One small gear is wanted for two drives in a warehouse vehicle: the lift and the turntable. 400 a year.

Axial sizes run from the shoulder of the gearbox shaft.
- Shaft: 16 mm in diameter, 26 mm long past the shoulder, with a 5 x 5 x 25 key and an M5 thread in its end.
- The gearbox sits behind a plate that ends at 4.5 mm; the plate's hole is 50 mm.
- Lift gear: module 2.5, 80 teeth, 20°, centre distance 125 mm, face from 8 to 24 mm.
- Turntable ring: module 2.5, 120 teeth, centre distance 175 mm, face from 7.5 to 25.5 mm.
- Torque: 40 N·m, with peaks of 64, both ways; at most 200 rpm on the lift and 75 on the turntable.
- It must come off the shaft without a press.
- Greased at service only.

Both centre distances fit 20 teeth of module 2.5: (20 + 80) x 1.25 = 125 mm and (20 + 120) x 1.25 = 175 mm. The teeth run from 7 to 27 mm and cover both mating faces.

At 55 mm over the tips they cannot enter the plate's 50 mm hole. A plain hub, 30 mm across and 7 mm long, reaches through it to the shaft's shoulder.

At the 64 N·m peak the tooth force is 64 / 0.025 = 2.6 kN, and the root sees about 2,560 / (16 x 2.5 x 0.32) = 200 MPa on the lift gear's 16 mm face, the narrower of the two. Grease is rare and the load reverses, so I want hard flanks: 16MnCr5, turned, hobbed and case-hardened.

The bore is 16 H7 with a 5 mm keyway, a fit that slides off by hand. The whole gear is 27 mm long, 1 mm more than the shaft, so an end washer clamps the gear and not the shaft's end.

The model, in CadQuery:

```python
"""Pinion."""

import math
import cadquery as cq

LEAD_IN = 0.8  # chamfer at both ends of the bore
MODULE = 2.5
PINION_Z = 20
BACKLASH = 0.12
SHAFT_D = 16
KEY_W = 5
KEYWAY_TO = 10.3
PINION_HUB = (30, 7)
PINION_W = 20


def polar(r, angle):
    return (r * math.cos(math.radians(angle)), r * math.sin(math.radians(angle)))


def teeth(count):
    """Outline of a 20 degree involute spur gear, one tooth on +x."""
    pitch_r, pressure = MODULE * count / 2, math.radians(20)
    base_r, tip_r, root_r = pitch_r * math.cos(pressure), pitch_r + MODULE, pitch_r - 1.25 * MODULE
    involute = lambda a: math.tan(a) - a
    half = lambda r: math.degrees((math.pi * MODULE / 2 - BACKLASH) / (2 * pitch_r) + involute(pressure) - involute(math.acos(min(base_r / r, 1))))
    start = max(base_r, root_r)
    radii = [start + (tip_r - start) * (k / 5) ** 1.5 for k in range(6)]
    step = 360 / count
    outline = cq.Workplane("XY").moveTo(*polar(root_r, -half(start)))
    for a in [step * k for k in range(count)]:
        if start > root_r:
            outline = outline.lineTo(*polar(start, a - half(start)))
        outline = (
            outline
            .spline([polar(r, a - half(r)) for r in radii[1:]], includeCurrent=True)
            .threePointArc(polar(tip_r, a), polar(tip_r, a + half(tip_r)))
            .spline([polar(r, a + half(r)) for r in radii[-2::-1]], includeCurrent=True)
        )
        if start > root_r:
            outline = outline.lineTo(*polar(root_r, a + half(start)))
        outline = outline.threePointArc(polar(root_r, a + step / 2), polar(root_r, a + step - half(start)))
    return outline.close()


pinion = (
    cq.Workplane("XY")
    .circle(PINION_HUB[0] / 2)
    .extrude(PINION_HUB[1])
    .union(teeth(PINION_Z).extrude(PINION_W).translate((0, 0, PINION_HUB[1])))
)
pinion = (
    pinion.edges("%CIRCLE")
    .filter(lambda e: abs(e.radius() - PINION_HUB[0] / 2) < 0.01 and e.Center().z > 1)
    .fillet(0.8)
)
pinion = pinion.cut(cq.Workplane("XY").circle(SHAFT_D / 2).extrude(PINION_HUB[1] + PINION_W))  # H7
pinion = (
    pinion.edges("%CIRCLE")
    .filter(lambda e: abs(e.radius() - SHAFT_D / 2) < 0.01)
    .chamfer(LEAD_IN)
)
pinion = pinion.cut(
    cq.Workplane("XY").box(KEYWAY_TO, KEY_W, PINION_HUB[1] + PINION_W, centered=(False, True, False))
)

result = pinion
```
